- Hangs a sliding claw and its air cylinder from a lift arm, beside a stack of empty pallets.
- Datum: the cylinder's axis, which lies level, and the plane on which the cylinder seats.
- Lift arm: a welded steel tube 100 mm high. Its side lies in that same plane, and its underside 53 mm above the axis.
- Cylinder: 47 mm square, with a 12 mm rod that passes toward the stack, and two M6 screws diagonally on a 46 mm circle.
- Guide sleeves: two steel tubes of 36 mm outside diameter, 110 mm to either side of the axis and parallel to it.
- Load: half of ten 19 kg pallets, about 930 N, hanging some 170 mm from the plane on the stack's side.
- Quantity: 80 a year.

Everything here sits on one plane, so a flat plate is enough: 8 mm S235, 157 × 300 mm, laser-cut. It welds to the arm and to the sleeves, which rules out aluminium.

The plate reaches 125 mm above the cylinder's axis, so it laps 72 mm of the arm's side and the welds get a good lever. The width of 300 mm leaves 22 mm of plate outside each sleeve.

The load bends the plate below the arm: 930 N × 0.17 m = 158 N m. At the level of the axis the holes leave 211 mm of width, so that is 70 MPa at most. S235 has ample reserve for a jerk of the hoist.

The sleeve holes are 36.3 mm, so the sleeves can be lined up before welding and reamed afterwards. The 16 mm middle hole clears the rod.

The part in CadQuery (millimetres):

```python
"""Claw hanger. Its cylinder stands on z = 0; +X is up."""

import cadquery as cq

CLEAR = {3: 3.4, 4: 4.5, 5: 5.5, 6: 6.6, 8: 9, 10: 11, 12: 13.5, 16: 17.5, 20: 22, 24: 26}  # ISO 273, medium

HANGER_T = 8
CLAW_SLEEVE = (36, 60)
CLAW_GUIDES = [(0, -110), (0, 110)]

hanger = (
    cq.Workplane("XY")
    .box(125 + 32, 300, HANGER_T)
    .translate(((125 - 32) / 2, 0, -HANGER_T / 2))
    .edges("|Z")
    .fillet(5)
    .faces(">Z")
    .workplane(origin=(0, 0, 0))
    .hole(2 * 8)
    .polarArray(46 / 2, 45, 360, 2)
    .hole(CLEAR[6])
    .pushPoints(CLAW_GUIDES)
    .hole(CLAW_SLEEVE[0] + 2 * 0.15)
)

result = hanger
```
